Six of these hold the foam body of a flying toy above its arms, so 180,000 are needed a year. The datum is the arm's axis, under the post's centre.

- The arm is a 5 mm square carbon tube, its edges rounded by 0.3 mm, with a 2.1 mm hole in its upper wall at the datum. It must not be drilled further.
- A clamp plate closes from below against a face level with the tube's underside. It has two 1.9 mm holes, 4.9 mm to one side and ±4.6 along the arm. On the other side it has an upright loop, 3.9 to 5.4 mm out, with an eye 4.4 mm wide at its top and a bar whose underside is at +0.5.
- The foam rests at +26.5 on an oval boss, 31.6 mm across the arm by 25.6, with its edge rounded by 2.5 mm and a hole of about 8 mm.
- A washer in that hole seats at +28.1. It has a 4.5 mm recess below and a 1.9 mm hole.
- The screws are thread-forming ones for plastics, 1.7 x 5 mm. Two pass the clamp plate, which is 1.4 mm thick, and one passes the washer, which is 1.3 mm thick under the screw's head.
- When the craft hits something, the foam pushes sideways with 7.4 N at +29.

The post has to stand firm on a slim tube and spread its load on soft foam. It is moulded in ABS, with two splits for the stem and the outsides.

A 14 mm long saddle drops over the tube. A 2 mm peg, 0.9 mm long, enters the tube's hole and fixes the place along the arm. Two small ribs are crushed by 0.07 mm as the clamp closes, which takes up the tube's tolerance. Two bosses on one side take the clamp's screws, and a 4 mm lug on the other holds its loop.

The stem is a cross, 8 by 6.6 mm, which keeps the walls thin enough to mould without sinks. The side load bends it with 7.4 N x 25 mm; over a section modulus of 10.4 mm³ that is 18 MPa, under half of what ABS bears.

On top is a 28 x 22 mm oval dish with 1 mm ribs that bear on the foam. Its 4.2 mm stud gives the washer a hard seat and takes its screw.

CAD program (build123d, mm):

```python
"""Clamp post. Heights count from the craft's floor: the brief's datum, the arm's axis, is at x = y = 0, z = 40.5, and x runs along the arm.
The rod is the arm's tube, the cap is the clamp plate, and the retainer is the washer."""

import math
from build123d import *

WALL, THIN = 1.3, 1                          # of the hard mouldings, where they carry load and where they don't
DRAFT, SHUT_OFF = 1, 3                       # of walls, and of edges where steel shuts on steel
FILLET, ROOT_FILLET = 0.65, 0.5              # inside corners where walls meet, and at the roots of ribs and bosses
RIB_R = 0.35
BOSS_Z = 67
ROD = 5
ROD_Z = 40.5
ROD_LO, ROD_HI = ROD_Z - ROD / 2, ROD_Z + ROD / 2
ROD_SLOT, ROD_ROOF = ROD + 0.15, ROD_HI + 0.1
SLOT_CORNER = 0.35
SLEEVE_HI = ROD_HI + WALL
SCREW_L = 5
PILOT = 1.3
ROD_HOLE = 2.1
BASE_L, BASE_W, BASE_Z = 28, 22, 63
HEAD_L, HEAD_HALF = 14, 3.9
STEM_L, STEM_W, STEM_T = 8, 6.6, 1.8         # the stem's cross, along the rod and across it, and its main web
CLAMP_X = 4.6
CLAMP_Y = 4.9
CLAMP_CRUSH = 0.07                           # of the ribs above the rod, and again of those below it
LUG_W, LUG_Z = 4, 41
PEG_D, PEG_L = ROD_HOLE - 0.1, 0.9           # a peg in the saddle finds a hole in the rod's upper wall
STUD_D, STUD_Z = 4.2, 68.6                   # the post's stud, on which the retainer seats
ON_BASE = (Align.CENTER, Align.CENTER, Align.MIN)


def level(z):
    return Plane.XY.offset(z)


def rise(length, angle):
    return length * math.tan(math.radians(angle))


def window(z_seat, z_open, start, end, corner=SLOT_CORNER, round_ends=False, draft=0.6):
    """A length of a rod's channel, from the face that the rod lies on to the side that is open, with round corners along that face."""
    depth = abs(z_open - z_seat)
    with BuildPart() as room:
        for z, longer, wider in ((z_seat, 0, 0), (z_open, rise(depth, SHUT_OFF), rise(depth, draft))):
            with BuildSketch(level(z)):
                with Locations(((start + end) / 2, 0)):
                    Rectangle(end - start + 2 * longer, ROD_SLOT + 2 * wider)
        loft()
        corners = room.edges().filter_by(lambda edge: abs(edge.center().Z - z_open) > 0.1)
        fillet(corners if round_ends else corners.filter_by(Axis.X), corner)
    return room.part


def post_saddle():
    return window(ROD_ROOF, ROD_LO, -HEAD_L / 2 - 0.5, HEAD_L / 2 + 0.5, ROOT_FILLET)


def dish_pockets():
    """Four pockets with round corners and floors, between the stud and the ribs that bear on the foam"""
    with BuildPart() as pockets:
        with BuildSketch(level(BOSS_Z)) as plan:
            SlotOverall(BASE_L - 2 * THIN - 0.2, BASE_W - 2 * THIN - 0.2, rotation=90)
            Rectangle(BASE_W, THIN, mode=Mode.SUBTRACT)
            Rectangle(THIN, BASE_L, mode=Mode.SUBTRACT)
            Circle(STUD_D / 2 + 0.1, mode=Mode.SUBTRACT)
            fillet(plan.vertices().filter_by(lambda corner: min(abs(corner.X), abs(corner.Y)) < THIN), FILLET + 0.1)
        extrude(amount=BASE_Z + THIN - BOSS_Z, taper=DRAFT)
        fillet(pockets.edges().group_by(Axis.Z)[0], ROOT_FILLET)
    return pockets.part


head_z, head_top, dish_z, saddle, pockets = ROD_LO, SLEEVE_HI + 0.15, BASE_Z - 0.4, post_saddle(), dish_pockets()
with BuildPart() as post:
    # Head: a saddle on the rod, two screw bosses on one side, the cap's lug on the other
    with BuildSketch(level(head_z)) as head:
        Rectangle(HEAD_L + 2, 2 * HEAD_HALF)
        with Locations((0, CLAMP_Y - 1)), GridLocations(2 * CLAMP_X, 0, 2, 1):
            SlotCenterToCenter(2, 3.8, rotation=90)
        fillet(head.vertices().filter_by_position(Axis.Y, HEAD_HALF - 0.01, HEAD_HALF + 0.01).filter_by_position(Axis.X, -HEAD_L / 2, HEAD_L / 2), FILLET)
    extrude(amount=head_top + 1 - head_z)
    with BuildSketch(Plane.XZ):
        with Locations((0, ROD_Z)):
            Rectangle(HEAD_L, 2 * (head_top - ROD_Z))
    extrude(amount=2 * HEAD_HALF, both=True, taper=DRAFT, mode=Mode.INTERSECT)
    # Oval dish under the foam's boss
    with BuildSketch(level(BOSS_Z)):
        SlotOverall(BASE_L, BASE_W, rotation=90)
    extrude(amount=BASE_Z - BOSS_Z, taper=3)
    fillet(post.edges().filter_by_position(Axis.Z, BASE_Z - 0.01, BASE_Z + 0.01), 1.5)
    for z, inset in ((BASE_Z, 4.2), (dish_z, 12)):
        with BuildSketch(level(z)):
            SlotOverall(BASE_L - inset - 0.2, BASE_W - inset - 0.2, rotation=90)
    loft()
    add(pockets, mode=Mode.SUBTRACT)
    with Locations((0, 0, BOSS_Z)):
        Cone(STUD_D / 2 + 0.03, STUD_D / 2, STUD_Z - BOSS_Z, align=ON_BASE)
    # Stem of cross section, with a collar half way; it is blended into head, collar and dish
    with BuildSketch(level(SLEEVE_HI)) as cross:
        Rectangle(STEM_L, STEM_T)
        Rectangle(WALL, STEM_W)
        fillet(cross.vertices().sort_by_distance((0, 0, 0))[:4], FILLET + 0.1)
    extrude(amount=dish_z - SLEEVE_HI)
    with BuildSketch(level((SLEEVE_HI + BASE_Z - THIN) / 2)):
        Rectangle(STEM_L + 2 * FILLET, STEM_W + 2 * FILLET)
    extrude(amount=THIN)
    roots = post.edges().filter_by(Axis.Z, reverse=True).filter_by_position(Axis.Z, SLEEVE_HI, dish_z + 0.01)
    fillet(roots.filter_by(lambda edge: abs(edge.center().X) < STEM_L / 2 + 0.01 and abs(edge.center().Y) < STEM_W / 2 + 0.01), ROOT_FILLET)
    with Locations((0, -HEAD_HALF, LUG_Z - 0.8)):
        Box(LUG_W, 2 * (WALL + 0.1), 1.6)
    add(saddle, mode=Mode.SUBTRACT)
    with Locations((0, 0, ROD_ROOF - PEG_L)):
        Cone(PEG_D / 2 - 0.2, PEG_D / 2, PEG_L, align=ON_BASE)
    # The cap seats on the bosses, and the rod crushes these ribs and the cap's
    with Locations((0, 0, ROD_HI - CLAMP_CRUSH + RIB_R)), GridLocations(0, 3, 1, 2):
        Cylinder(RIB_R, HEAD_L - 2, rotation=(0, 90, 0))
    with Locations((0, CLAMP_Y, head_z)), GridLocations(2 * CLAMP_X, 0, 2, 1):
        Cylinder(PILOT / 2, SCREW_L - 0.5, align=ON_BASE, mode=Mode.SUBTRACT)
    with Locations((0, 0, STUD_Z)):
        Hole(PILOT / 2, SCREW_L - 0.5)

result = post.part
```
